At the end of each swing a hardened piston nose, a flat annulus of 16.5 to 19.2 mm diameter, lands on this part. It is held in an aluminium sleeve with a 20 mm seat 3 mm deep, and its landing face must stand 1.5 mm proud of the seat's mouth. A 9.95 mm screw stem passes through the centre. Air then presses the piston on with 785 N, after a damped blow, and 0.01 mm of wear shifts the end angle by 0.05°. Two go in each unit, 1,200 a year, in filtered air.

The steady pressure is small: 785 N on 76 mm² is about 10 MPa. Repeated blows are what matter, because a dented face changes the angle. I use 100Cr6, hardened through to about 60 HRC, so that grinding can't expose a soft core.

The ring is 4.5 mm high: 3 mm in the seat and 1.5 mm proud. Both faces are ground, since one sets the angle and the other rests on the seat's floor. The outside is 20.05 mm, a press fit, and the last 0.6 mm tapers to lead it in.

The bore is 10.5 mm, which leaves about 0.27 mm round the screw stem and still puts the whole landing annulus on steel. The back face spreads the load over about 190 mm² of aluminium, or 4 MPa.

CAD program (FreeCAD, mm):

```python
"""Stop ring. The hard face that the piston lands on."""

import FreeCAD as App
import Part
from FreeCAD import Vector


def turn(profile):
    """Revolves a closed run of (diameter, z) about z."""
    points = [Vector(d / 2, 0, z) for d, z in profile]
    face = Part.Face(Part.makePolygon(points + points[:1]))
    return face.revolve(Vector(0, 0, 0), Vector(0, 0, 1), 360)


STOP_RING_D = 20
STOP_RING_BORE = 10.5
STOP_RING_HEIGHT = 4.5
STOP_RING_OUTSIDE = [(STOP_RING_D + 0.05, 0), (STOP_RING_D + 0.05, STOP_RING_HEIGHT - 0.6), (STOP_RING_D - 1.15, STOP_RING_HEIGHT)]

ring = turn([(STOP_RING_BORE, 0), *STOP_RING_OUTSIDE, (STOP_RING_BORE, STOP_RING_HEIGHT)])

result = ring
Part.show(result)
```
